A paving clamp carries its battery, display and controller in a steel housing that opens daily for the battery. This part closes its front, slope and top. Datum: the level hinge axis; x forward, z up, y from the middle, positive to the right as one looks forward.

- Housing: side plates with outer faces 328 mm apart. Their edge runs from (253, −159) up to (253, −59), back to (171, 18), then level to the hinge.
- Hinge: one M6 screw a side, with a 2 mm nylon washer against the side plate. Opens 95 degrees.
- Hoses: two 22 mm oil hoses bow over the hinge near the middle, out to x = 39 at z = 140.
- Display: 54 × 80 mm screen under the slope, centred 56 mm up it, at y = −67; readable when shut. A clear pane, 92 × 122 mm, is riveted on from inside.
- Lamp: M16 thread, on top at x = 45, y = 70.
- Knob: M6, on the front.
- Sheds rain; stands knocks. 150 a year.

Front, slope and top follow the housing's edge, so one 1.9 mm mild-steel sheet folded twice covers all three without a seam for rain to enter. Its side lips turn down 14 mm and overlap the side plates. They also stiffen the thin sheet.

The lips stand 332 mm apart inside, which leaves exactly the 2 mm nylon washer on each side. At the rear each lip grows into an ear of about 11 mm radius with a 6.2 mm hole for the hinge screw. Gaps between the lips beside the folds let the sheet bend.

The two oil hoses, where they now bow, stop the lid's top at about 62 degrees, and sooner once the clamp is set down and they sink. A cut-out that clears them would let rain in, so the hoses' designer is asked to move them. At 95 degrees the lid's top reaches 35 mm behind the hinge axis, so they must stay at least 40 mm behind it, also when the clamp is set down. The cross tube of the clamp's suspension begins 65 mm behind the axis, which leaves only 25 mm in front of it for a 22 mm hose. They should therefore come down behind that tube, from elbows at the rotator. Until they do, the lid doesn't open freely to 95 degrees. The hinge screws must be tight enough to hold the lid open: its weight of some 2.1 kg pulls it shut with about 2.2 Nm at 60 degrees, and still with about 0.3 Nm at 95.

The window is 62 × 90 mm, 4 to 5 mm larger all round than the screen. Six 4.1 mm rivet holes around it hold the pane. Rivets alone don't seal it: rain stands against the window's lower edge and would creep in above the display, so the pane is bedded all round in a neutral-cure silicone that suits polycarbonate. This covers the pane's rim out past the rivets, whose holes could leak too. It is laid on after painting, and the rivets are set while it is wet. A 16.3 mm hole takes the lamp and a 6.6 mm hole the knob's screw. All are cut flat by laser before folding. The lid is painted blue.

The part in build123d (millimetres):

```python
"""Lid, in the housing's coordinates: x runs backward, and the hinge axis lies at x = -255, z = 478. y is the brief's."""

import math
from build123d import *

T2 = 1.9
T27 = 2.66
T3 = 3.04
T5 = 4.76
T6 = 6.35
T8 = 7.94
BEND_R = {T2: 2, T27: 2.5, T3: 3, T5: 7, T6: 11, T8: 15}  # inside radius by thickness
CLEAR = {4: 4.5, 5: 5.5, 6: 6.6, 8: 9, 10: 11, 12: 13.5, 16: 17.5, 20: 22}  # clearance holes, ISO 273 medium
RIVET_HOLE_D = 4.1
FRICTION_T = 2
COVER_Y = 161
COVER_FRONT = -508
COVER_TOP = 496
COVER_CHIN = 319
COVER_BROW = 419
COVER_CREST_X = -426
LID_HINGE = (-255, 478)
LID_LIP = 14
LID_EAR_R = 11
LIP_GAP = 8
SLOPE = math.degrees(math.atan2(COVER_TOP - COVER_BROW, COVER_CREST_X - COVER_FRONT))
WINDOW = (62, 90)
WINDOW_AT = (56, -67)
PANE_RIVETS = [(u, v) for u in (-39, 39) for v in (-54, 0, 54)]
LAMP_AT = (-300, 70)
KNOB_Z = 352


def outline(points, r=0.0):
    """A face through corner points; a point's third number is its own corner radius."""
    corners, places = [], [Vector(*p[:2]) for p in points]
    for k, p in enumerate(places):
        radius = points[k][2] if len(points[k]) > 2 else r
        a, b = (places[k - 1] - p).normalized(), (places[(k + 1) % len(places)] - p).normalized()
        half = math.acos(a.dot(b)) / 2
        cut = radius / math.tan(half)
        corners.append((p + a * cut, p + (a + b).normalized() * (radius / math.sin(half) - radius), p + b * cut) if radius else (p, p, p))
    return closed(corners)


def closed(corners):
    edges = []
    for (start, middle, end), following in zip(corners, corners[1:] + corners[:1]):
        if (end - start).length > 1e-6:
            edges.append(Edge.make_three_point_arc(start, middle, end))
        if (following[0] - end).length > 1e-6:
            edges.append(Edge.make_line(end, following[0]))
    face = Face(Wire(edges))
    return face if face.normal_at().Z > 0 else -face


def strip(points, t):
    """The section of a bent sheet whose metal lies to the left of the line through points."""
    line, right, left = [Vector(*p) for p in points], [], []
    ways = [(b - a).normalized() for a, b in zip(line, line[1:])]
    for k, p in enumerate(line):
        before, after = ways[max(k - 1, 0)], ways[min(k, len(ways) - 1)]
        across = Vector(0, 0, 1).cross((before + after).normalized())
        other = p + across * (t / across.dot(Vector(0, 0, 1).cross(after)))
        turn = before.cross(after).Z
        radii = (0, 0) if abs(turn) < 1e-9 else (BEND_R[t] + t, BEND_R[t])[::1 if turn > 0 else -1]
        right.append((p.X, p.Y, radii[0]))
        left.append((other.X, other.Y, radii[1]))
    return outline(right + left[::-1])


def along(point, way):
    """A place at point whose z axis looks along way."""
    return Location(Plane(origin=point, z_dir=way))


def bore(d, point, way, depth):
    """A plain hole from point, along way, in the part that is open."""
    with Locations(along(point, way)):
        Cylinder(d / 2, depth, align=UP, mode=Mode.SUBTRACT)


UP = (Align.CENTER, Align.CENTER, Align.MIN)
NX = (-1, 0, 0)
PY = (0, 1, 0)
PZ = (0, 0, 1)
SLOPE_PLANE = Plane(origin=(COVER_FRONT, 0, COVER_BROW), x_dir=(math.cos(math.radians(SLOPE)), 0, math.sin(math.radians(SLOPE))),
                    z_dir=(-math.sin(math.radians(SLOPE)), 0, math.cos(math.radians(SLOPE))))

(hinge_x, hinge_z), half, start = LID_HINGE, COVER_Y + T3, COVER_CREST_X + 4
lip = half + FRICTION_T
with BuildPart() as part:
    with BuildSketch(Plane.XZ):
        add(strip([(COVER_FRONT, COVER_CHIN), (COVER_FRONT, COVER_BROW), (COVER_CREST_X, COVER_TOP), (hinge_x, COVER_TOP)], T2))
    extrude(amount=half, both=True)
    with BuildSketch(Plane.YZ.offset(start)):  # lips down both sides of the top
        add(strip([(-lip, hinge_z - 20), (-lip, COVER_TOP), (lip, COVER_TOP), (lip, hinge_z - 20)], T2))
    extrude(amount=hinge_x + LID_EAR_R - start)
    with BuildSketch(Plane.XZ):  # each lip ends in an ear for the hinge screw
        add(outline([(start, COVER_TOP - LID_LIP), (hinge_x - 45, COVER_TOP - LID_LIP), (hinge_x - 18, hinge_z - LID_EAR_R, 8), (hinge_x + LID_EAR_R, hinge_z - LID_EAR_R, LID_EAR_R - 1),
                     (hinge_x + LID_EAR_R, hinge_z + 6, 5), (hinge_x, COVER_TOP - 5), (hinge_x, COVER_TOP + 5), (hinge_x + 20, COVER_TOP + 5), (hinge_x + 20, hinge_z - 25), (start, hinge_z - 25)]))
        with Locations(LID_HINGE):
            Circle(3.1)
    extrude(amount=lip + T2, both=True, mode=Mode.SUBTRACT)
    lips = strip([(-lip, -LID_LIP), (-lip, 0), (lip, 0), (lip, -LID_LIP)], T2)  # and down the slope and the front
    slope_l = math.dist((COVER_FRONT, COVER_BROW), (COVER_CREST_X, COVER_TOP))
    extrude(SLOPE_PLANE.location * Plane.YZ.offset(LIP_GAP).location * lips, slope_l - 2 * LIP_GAP)
    extrude(Plane(origin=(COVER_FRONT, 0, COVER_CHIN), x_dir=PY, z_dir=PZ) * lips, COVER_BROW - COVER_CHIN - LIP_GAP)
    with BuildSketch(SLOPE_PLANE):
        with Locations(WINDOW_AT):
            RectangleRounded(*WINDOW, 3)
            with Locations(*PANE_RIVETS):  # the pane's rim is bedded in silicone, rivets included
                Circle(RIVET_HOLE_D / 2)
    extrude(amount=T2, mode=Mode.SUBTRACT)
    bore(CLEAR[6], (COVER_FRONT, 0, KNOB_Z), NX, T2)
    bore(16.3, (*LAMP_AT, COVER_TOP), PZ, T2)

result = part.part
```
